Close half of one long side of a cutting machine's bed, from the bed's middle out to 3,985 mm, against dust and hands. Measured from the middle and the floor, welded brackets offer M5 threads at 100, 1,200, 2,300 and 3,400 mm, 368 and 600 high, which may lie 5 mm off either way along the bed; a trim strip behind the upper edge has M5 at 664 high and a skirt behind the lower edge has M5 at 174, both at 500, 1,992.5 and 3,485 mm. The trim bends away at 684 high, the skirt reaches up to 186 but ends at 3,650 mm, and an end strip runs from 3,845 mm at 60 high to 3,985 mm at 255 high, then upright. Yearly need: 360.

Trim and end strip already carry the folds, so this panel can stay flat: 2 mm DC01, laser-cut and powder coated, with no bending step.

The bracket holes are slots, 6.5 wide with 10 mm between centres, which take up the 5 mm of weld scatter either way. Trim and skirt are not welded to the bed, so round 6.5 mm holes do for them.

The top edge lies at 680, 4 mm under the trim's bend. The lower edge runs at 160 and laps the skirt by 26 mm. Beyond 3,650 mm there is no skirt, so the panel steps down to 60 and then follows the end strip's slope. At the bed's middle it stops 1 mm short, which leaves a 2 mm joint to a neighbour cut the same way. Three rows of 13 slanted vent slots sit around 3,085 mm.

The part in CadQuery (millimetres):

```python
"""Side panel."""

import cadquery as cq

SHEET = 2
COVER_HOLE, WELD_SCATTER = 6.5, 5  # M5, with room for the scatter of bends; slots take that of the welds along the bed, either way
SKIN_END = -3985
SIDE_PANEL = [(-1, 160), (-1, 680), (SKIN_END, 680), (SKIN_END, 255), (-3845, 60), (-3665, 60), (-3650, 160)]
VENT_AT, VENT_PITCH, VENT_COUNT = (-3085, 455), (44, 44), (13, 3)
BRACKET_Y = (100, 1200, 2300, 3400)
BRACKET_SCREW_Z = (368, 600)
EDGE_SCREW_Y, TRIM_SCREW_Z, SKIRT_SCREW_Z = (500, -SKIN_END / 2, -SKIN_END - 500), 664, 174

vents = (
    cq.Workplane("YZ")
    .center(*VENT_AT)
    .rarray(*VENT_PITCH, *VENT_COUNT)
    .slot2D(40, 7, 60)
    .extrude(SHEET, both=True)
)

# Cover holes that are drawn out along the bed.
slots = (
    cq.Workplane("YZ")
    .pushPoints([(-y, z) for y in BRACKET_Y for z in BRACKET_SCREW_Z])
    .slot2D(2 * WELD_SCATTER + COVER_HOLE, COVER_HOLE)
    .extrude(SHEET, both=True)
)

holes = (
    cq.Workplane("YZ")
    .pushPoints([(-y, z) for y in EDGE_SCREW_Y for z in (TRIM_SCREW_Z, SKIRT_SCREW_Z)])
    .circle(COVER_HOLE / 2)
    .extrude(SHEET, both=True)
)

panel = (
    cq.Workplane("YZ")
    .polyline(SIDE_PANEL)
    .close()
    .extrude(SHEET / 2, both=True)
    .cut(vents)
    .cut(slots)
    .cut(holes)
)

result = panel
```
